The claw of a handling robot turns endlessly on this shaft, which also houses the motor that closes the claw. Measure x forward from the rear bearing's rear face.

- Two bearings, 40 × 52 × 7, at x 0 to 7 and 48 to 55. Their outer rings seat against the housing.
- A driving pinion of module 1, 30 teeth, at x 58 to 66, its axis 44 mm away.
- A lip seal for a 50 mm shaft at x 68.5 to 72.5.
- The claw's palm at x 74, with four M4 screws at ±15, ±15 mm.
- The grip motor, 32 mm across: face at x 58, pilot 18 mm, four M3 threads on a 26 mm circle.
- Ahead of it, a thrust washer of 33.6 mm that bears at x 62 with 4 kN.

The housing's bore is 48 mm between the bearings and 61 round the gear. The claw holds 30 kg, 165 mm ahead of the front bearing; the roll torque peaks at 14 Nm. 100 a year.

A 32 mm motor inside 40 mm bearings leaves little wall. With a 34 mm bore the tube is 3 mm thick. The load's 49 Nm at the front bearing gives 49,000 / 3,000 mm³ = 16 MPa, so the wall is enough.

The teeth decide the material. The 44 mm centre distance calls for 58 teeth, cut straight on the shaft. At 14 Nm they carry 483 N, about 145 MPa at the root of an 8 mm wide tooth. That suits 42CrMo4.

I turn the shaft from bar and hob the gear. A 43.4 mm shoulder meets the front bearing's inner ring, and a groove behind the rear one takes a circlip. A 4 mm wall closes the bore between motor and washer, with the pilot hole and four countersunk holes. Even if the 4 kN acts 6 mm inside the bore's edge, the wall bends at only about 80 MPa.

The 50 mm nose runs in the seal. Its 35 mm recess houses the washer and leaves 7.5 mm of wall for the palm's M4 threads. The steel is blackened.

CAD program (FreeCAD, mm):

```python
"""Roll spindle. Its axis is z, pointing forward; the brief's x 0 lies at z 124."""

import FreeCAD as App
import Part
from FreeCAD import Vector
from math import acos, cos, pi, radians, sin, tan

PITCH = {4: 0.7}
CLEARANCE = {3: 3.4}
SUNK_HEAD = 2.24  # ISO 10642 head, in thread diameters
LEAD_IN = 0.5
SIDES = (-1, 1)

GEARMOTOR_D = 32
GEARMOTOR_PILOT = 18
GEARMOTOR_SCREW_M, GEARMOTOR_SCREW_GRIP = 3, 4
ROLL_TEETH = 58
GEAR_W = 8
ROLL_BEARING_X, ROLL_FLOOR, ROLL_GEAR_X, SPINDLE_X, GRIP_MOTOR_X = (124, 172), 179, 182, (119, 198), 182
WRIST_SEAL = (50, 58, 4)
PALM_T = 9
PALM_SCREW_M, PALM_SCREW_LENGTH = 4, 16
BEARINGS = {"6808": (40, 52, 7)}


def on_circle(d, number, z, start=45):
    angles = [radians(start + 360 * k / number) for k in range(number)]
    return [Vector(d / 2 * cos(a), d / 2 * sin(a), z) for a in angles]


def turned(*corners):
    """Revolves a half section (radius, z) about the z axis."""
    points = [Vector(r, 0, z) for r, z in corners]
    face = Part.Face(Part.makePolygon(points + points[:1]))
    return face.revolve(Vector(0, 0, 0), Vector(0, 0, 1), 360)


def threads(m, depth, places):
    """Blind tapped holes, drilled two pitches deeper."""
    core, floor = (m - PITCH[m]) / 2, depth + 2 * PITCH[m]
    hole = turned((0, 0), (m / 2, 0), (m / 2, -depth), (core, -depth), (core, -floor),
                  (0, -floor - core * tan(radians(20))))
    return [hole.translated(place) for place in places]


def drilled(m, grip, places, below=0.5):
    """The clearance holes of a set of screws, and countersinks for heads that lie up to so far below the face."""
    r, head = CLEARANCE[m] / 2, SUNK_HEAD * m / 2
    hole = turned((0, 0), (r, 0), (r, grip - head + r), (head + below, grip + below), (0, grip + below))
    return [hole.translated(place) for place in places]


def gear(module, teeth, backlash):
    """Involute teeth of 20 degrees, one of them on +x."""
    pitch = module * teeth / 2
    pressure = radians(20)
    # with 42 teeth or more the root lies outside the base circle
    base, root, tip = pitch * cos(pressure), pitch - 1.25 * module, pitch + module

    def flank(tooth, r, side):
        roll = acos(base / r)
        half = pi / teeth / 2 - backlash / pitch / 2 + tan(pressure) - pressure - tan(roll) + roll
        angle = 2 * pi * tooth / teeth + side * half
        return Vector(r * cos(angle), r * sin(angle), 0)

    edges = []
    for k in range(teeth):
        rising, falling = [
            Part.Arc(*[flank(k, r, side) for r in (root, (root + tip) / 2, tip)]).toShape() for side in SIDES
        ]
        edges += [
            rising,
            Part.LineSegment(flank(k, tip, -1), flank(k, tip, 1)).toShape(),
            falling,
            Part.LineSegment(flank(k, root, 1), flank(k + 1, root, -1)).toShape(),
        ]
    return Part.Face(Part.Wire(edges))


SPINDLE_WALL = GRIP_MOTOR_X + GEARMOTOR_SCREW_GRIP


def roll_spindle_blank():
    (z0, z1), r, clip, nose = SPINDLE_X, BEARINGS["6808"][0] / 2, ROLL_BEARING_X[0], WRIST_SEAL[0] / 2
    bore, pilot = GEARMOTOR_D / 2 + 1, GEARMOTOR_PILOT / 2
    rim = ROLL_TEETH / 2 + 2  # 1 mm of stock outside the teeth
    return turned(
        (bore, z0), (r - 0.3, z0), (r, z0 + 0.3),
        (r, clip - 1.85), (18.75, clip - 1.85), (18.75, clip), (r, clip),  # groove for a DIN 471 ring
        (r, ROLL_FLOOR), (21.7, ROLL_FLOOR), (21.7, ROLL_GEAR_X),
        (rim, ROLL_GEAR_X), (rim, ROLL_GEAR_X + GEAR_W), (nose, ROLL_GEAR_X + GEAR_W),
        (nose, z1 - LEAD_IN), (nose - LEAD_IN, z1),
        (bore + 0.5 + LEAD_IN, z1), (bore + 0.5, z1 - LEAD_IN),
        (bore + 0.5, SPINDLE_WALL), (pilot, SPINDLE_WALL), (pilot, GRIP_MOTOR_X), (bore, GRIP_MOTOR_X),
    )


teeth = gear(1, ROLL_TEETH, 0.1).extrude(Vector(0, 0, GEAR_W)).translated(Vector(0, 0, ROLL_GEAR_X))
gaps = Part.makeCylinder(ROLL_TEETH, GEAR_W, Vector(0, 0, ROLL_GEAR_X)).cut(teeth)
spindle = roll_spindle_blank().cut(gaps)

motor_places = on_circle(26, 4, GRIP_MOTOR_X)
palm_places = [Vector(x, y, SPINDLE_X[1]) for x in (-15, 15) for y in (-15, 15)]
thread_depth = PALM_SCREW_LENGTH - PALM_T + 2 * PITCH[PALM_SCREW_M]
spindle = spindle.cut(
    drilled(GEARMOTOR_SCREW_M, GEARMOTOR_SCREW_GRIP, motor_places, 0.1)
    + threads(PALM_SCREW_M, thread_depth, palm_places)
)

result = spindle
Part.show(result)
```
